- Keeps a light drag on a tape reel, so that it doesn't turn by itself and shed loops.
- Wanted drag: 1 to 3 mN m, always on.
- Datum: an M2.5 threaded hole in the steel deck, at the deck's top face. The reel's axis is 34 mm along and 24 mm to the side.
- The reel has a gear 60 mm across, whose flat upper face is 4.2 mm above the deck. The face is free between 20 and 27 mm from the reel's axis; a brake band works inside that.
- A felt pad, 6 mm across and 1 mm thick, does the rubbing.
- A cassette holder comes down to 7.8 mm above the deck.
- Two per machine, 200,000 a year.

A drag this small needs a soft spring, so that tolerances in height change it little. I use a stamped leaf of phosphor bronze, 0.3 mm thick and 7 mm wide, screwed down through a 2.7 mm hole.

It steps up 5 mm from the deck, outside the gear, and then runs level over the gear's face. The pad sits under it 34 mm from the screw, which is 24 mm from the reel's axis. At 7 mm wide, the leaf's edge stays 20.5 mm from that axis and clears the band. Its top is 5.4 mm above the deck, well under the holder.

The shape drawn is the fitted one. The press bends the arm about 4.5° lower, or 2.3 mm at the pad. With the step's own give the leaf has about 0.12 N/mm, so it presses with 0.28 N. With felt friction of 0.3 the drag is 0.3 × 0.28 × 24 = 2.0 mN m, to be confirmed by test.

The part in CadQuery (millimetres):

```python
"""Brake leaf. A soft brake of 2 mN m keeps a free reel from spilling tape."""

import cadquery as cq

brake_length = 34

width = 7
hole = 2.7
t = 0.3

start, step, end = -4, 5, brake_length + 3
height = 5.1
inner = 3 * t
outer = inner + t

# The section of the sheet, bent to the inner radius
leaf = (
    cq.Workplane("YZ")
    .moveTo(start, 0)
    .lineTo(step - outer, 0)
    .tangentArcPoint((step, outer), relative=False)
    .lineTo(step, height - inner)
    .tangentArcPoint((step + inner, height), relative=False)
    .lineTo(end, height)
    .lineTo(end, height + t)
    .lineTo(step + inner, height + t)
    .tangentArcPoint((step - t, height - inner), relative=False)
    .lineTo(step - t, outer)
    .tangentArcPoint((step - outer, t), relative=False)
    .lineTo(start, t)
    .close()
    .extrude(width / 2, both=True)
)

leaf = leaf.cut(cq.Workplane("XY").circle(hole / 2).extrude(1, both=True))

result = leaf
```
